Loaded racks are stacked, and short pegs on the top edges keep the upper one from sliding off. Datum: the top edge of a side wall.
- The wall is aluminium, 12 mm thick. Each peg stands in the middle of that thickness and may go up to 12 mm deep.
- The rack above has sockets 6 mm across and 6.5 mm deep in its bottom edge. It must rest on the edges, not on the pegs.
- It is lowered by hand, so the pegs should find their sockets easily.
- Worst load: one peg takes the whole 105 N of a full rack shoved sideways.
- The pegs must never work loose. Rinsed with water, 15 to 60 °C, no adhesive on the top edge.
- 2,400 a year.

A plain peg from 5 mm bar leaves 0.5 mm all round in a 6 mm socket, so a hand-lowered rack drops on easily but can't wander. It also leaves 3.5 mm of aluminium on each side in the wall.

The pin is 12 mm long: 7 mm pressed into the wall and 5 mm standing out, 1.5 mm short of the socket's bottom, so the racks rest on their edges. With 105 N right at the tip, bending is 105 × 5 = 525 N·mm, or 43 MPa, which is low for stainless steel.

Type 303 turns cleanly and, once passivated, stands the rinse water. The pin is chamfered and parted from bright bar at its stock diameter. The buried end is knurled to bite into the aluminium, so no adhesive is needed. The 0.5 mm chamfers at both ends help it into its seat and into the socket.

CAD program (OpenSCAD, mm):

```openscad
// Stacking pin, whose knurl is drawn plain.
// Origin in the middle of the buried end; the wall's top edge is at z = 7.

$fn = 96;

PIN_D = 5;
PIN_L = 12;

module pin(d, length) {
    c = d / 10;  // chamfer at both ends
    rotate_extrude()
        polygon([
            [0, 0],
            [d / 2 - c, 0],
            [d / 2, c],
            [d / 2, length - c],
            [d / 2 - c, length],
            [0, length]
        ]);
}

pin(PIN_D, PIN_L);
```
